When a drone's parachute hatch is unlatched, this part pushes its front edge up 10 mm into the airflow. It slides in an upright tube of 10.6 mm bore, 43 mm deep, with a 3 mm floor and a 3.6 mm hole in it; the shut hatch's pad lies 46 mm above that floor and tilts as the hatch swings. A compression spring of 0.8 mm wire, 9 mm outside and 40 mm free length, stands on the floor and is 24 mm long when the hatch is shut. An M3 x 20 screw from below, with its head under the floor, limits the stroke. It may wait months in damp air and must then work at once. One goes into each of 200 aircraft a year.

Jamming is the main risk, so the plunger is a plain round piece with generous play: 10 mm in the 10.6 mm tube. Its guiding length is 19 mm when shut, and 9 mm is still in the tube after the full 10 mm stroke.

Below the guide a 6.4 mm stem passes inside the spring, which has a 7.4 mm bore, and keeps it upright. The spring pushes on the shoulder between them, 24 mm above the floor, with about 10 N when shut and 4 N at the end of the stroke.

The top narrows to 4 mm across, so the contact stays near the axis while the pad tilts. The foot ends 1 mm above the floor, which lets the hatch be pressed slightly past shut for latching. An M3 thread, 8 mm deep, takes the stop screw. The screw goes in only 6 mm, so that with the hatch shut its head hangs 10 mm below the underside of the floor; run fully in, it would cut the stroke to 8 mm. Nothing tightens it there, so removable thread locker must hold it.

I turn it from aluminium 6061-T6 and anodise it clear, so that it is light and does not corrode fast in the tube.

The part in build123d (millimetres):

```python
"""Ejector."""

from build123d import *

EJECTOR_FLOOR = 205
EJECTOR_TOP = 251
EJECTOR_SPRING = dict(wire=0.8, outer=9, active_coils=10, free_length=40, fitted_length=24)


def turned(profile):
    """A solid of revolution about z through (radius, z) points."""
    return Solid.revolve(Face(Wire.make_polygon([(r, 0, z) for r, z in profile])), 360, Axis.Z)


def rod(d, z0, z1, x=0.0, y=0.0):
    return Solid.make_cylinder(d / 2, z1 - z0, Plane((x, y, z0)))


def ejector_profile():
    """(radius, height above the tube's floor), from the foot up to the shut hatch's pad."""
    top, seat = EJECTOR_TOP - EJECTOR_FLOOR, EJECTOR_SPRING["fitted_length"]
    return [(0, 1), (2.7, 1), (3.2, 1.5), (3.2, seat), (5, seat), (5, top - 3), (2, top), (0, top)]


with BuildPart() as ejector:
    add(turned(ejector_profile()))
    add([rod(3, 1, 9), rod(2.5, 1, 12)], mode=Mode.SUBTRACT)  # M3

result = ejector.part
```
